A welding machine's column rides on two profile rails along a welded base. This part gives the second rail, the one aligned by dial gauge to the first, a flat and true bed on top of a 100 mm wide tube. The rail is 28 mm wide and 2,680 mm long, held by 34 M8 screws at 80 mm pitch that reach 11 mm below its underside. At each end of the base, 2,944 mm apart, a cover plate is held by one M6 screw on the rail's centreline, 7.5 mm below the rail's underside. The rail passes down up to 3,500 N. The shop builds 60 machines a year.

The tube's own wall is neither flat enough for a profile rail nor thick enough for its screws. I weld a bar of S235 onto it, leave 5 mm of stock, and have the top milled after the base is stress-relieved.

Finished, it is 50 by 15 by 2,944 mm. The width leaves 11 mm beside the rail on each side for a dial gauge's foot and for cleaning. The 15 mm thickness holds the full 11 mm of each M8 screw, with the thread cut right through.

There is no shoulder. This rail is set parallel to the other by gauge, and an edge would fight that adjustment. The bar runs to the cover plates at both ends, so each end face takes an M6 thread, 12 mm deep, and no extra bracket is needed.

The model, in build123d:

```python
"""Travel seat."""

from build123d import *

PITCH = {3: 0.5, 4: 0.7, 5: 0.8, 6: 1.0, 8: 1.25, 10: 1.5, 12: 1.75}
GUIDE_30 = dict(w=28, h=26, screw=8, pitch=80, sink=(14, 12), length=2680, holes=34, top=45, skirt=6, bw=60, bl=97, across=40, along=40, tap=(8, 10))
BASE_L = 2960
SEAT_T = 15
SEAT_END = 8
CUT = Mode.SUBTRACT
DOWN = (Align.CENTER, Align.CENTER, Align.MAX)
TURNED = {"+Z": (0, 0, 0), "-Z": (180, 0, 0), "+X": (0, 90, 0), "-X": (0, -90, 0), "+Y": (-90, 0, 0), "-Y": (90, 0, 0)}


def span(size, middle=0):
    return middle - size / 2, middle + size / 2


def row(count, pitch, middle=0):
    return [middle + (k - (count - 1) / 2) * pitch for k in range(count)]


def grid(xs, ys, zs):
    """Every point with one of these x, y and z; a single number stands for itself."""
    xs, ys, zs = (v if isinstance(v, (list, tuple)) else [v] for v in (xs, ys, zs))
    return [(x, y, z) for x in xs for y in ys for z in zs]


def facing(side, points):
    """Places on a face that looks toward that side."""
    return [Location(point, TURNED[side]) for point in points]


def block(xs, ys, zs, mode=Mode.ADD):
    with Locations(tuple(sum(v) / 2 for v in (xs, ys, zs))):
        Box(*(abs(b - a) for a, b in (xs, ys, zs)), mode=mode)


def drill(side, points, d, depth):
    with Locations(*facing(side, points)):
        Cylinder(d / 2, depth, align=DOWN, mode=CUT)


def tap(side, points, size, depth, blind=True):
    """A thread at its major diameter; under a blind one the tap drill goes three pitches on."""
    drill(side, points, size, depth)
    if blind:
        drill(side, points, round(size - PITCH[size], 1), depth + 3 * PITCH[size])


def rail_holes(guide, z=0):
    return grid(row(guide["holes"], guide["pitch"]), 0, z)


length = BASE_L - 2 * SEAT_END
with BuildPart() as seat:
    block(span(length), span(50), (-SEAT_T, 0))  # the second rail is set by dial gauge, so it has no shoulder
    tap("+Z", rail_holes(GUIDE_30), GUIDE_30["screw"], SEAT_T, blind=False)
    for side, x in zip(("-X", "+X"), span(length)):
        tap(side, [(x, 0, -SEAT_T / 2)], 6, 12)

result = seat.part
```
